A roller passes the push of an air gripper's piston to a swinging jaw, and rolls back and forth at every pick.

- Turns on a fixed, hardened 3 mm dowel.
- Runs in a slot 4.05 mm wide with flat, ground, hardened steel flanks, in a tongue 3 mm thick.
- Sits between two cheeks 3.4 mm apart, which also keep it on its dowel.
- Worst load 150 N across the axis.
- Greased once, for life; some dust.
- Play here shows up about three times larger at the jaw's tip.

1,600 are needed a year.

Between a 3 mm dowel and a 4.05 mm slot there is room for a plain sleeve and nothing else. A needle bearing won't fit.

The outside is 4 mm, which leaves 0.05 mm in the slot, so the roller bears on one flank and can turn. The bore is 3.03 mm: enough for a film of grease, little enough to keep the jaw steady. That leaves a wall of just under 0.5 mm. At 150 N the line contact with the flank reaches about 980 MPa, so the material is 100Cr6, hardened.

It is drilled, reamed and parted from bar, hardened, then honed inside and ground outside, because hardening would spoil fits this close. The length of 3 mm matches the tongue and leaves 0.4 mm between the cheeks. Chamfers of 0.1 mm break the edges and cost little contact length.

The model, in CadQuery:

```python
"""Cam roller. Turns on its drive pin and rolls along the cam slot"""

import cadquery as cq

DRIVE_PIN_D = 3
ROLLER_D, ROLLER_BORE, ROLLER_L, ROLLER_EDGE = 4, DRIVE_PIN_D + 0.03, 3, 0.1

result = (
    cq.Workplane("XY")
    .circle(ROLLER_D / 2)
    .circle(ROLLER_BORE / 2)
    .extrude(ROLLER_L)
    .edges("%CIRCLE")
    .chamfer(ROLLER_EDGE)
)
```
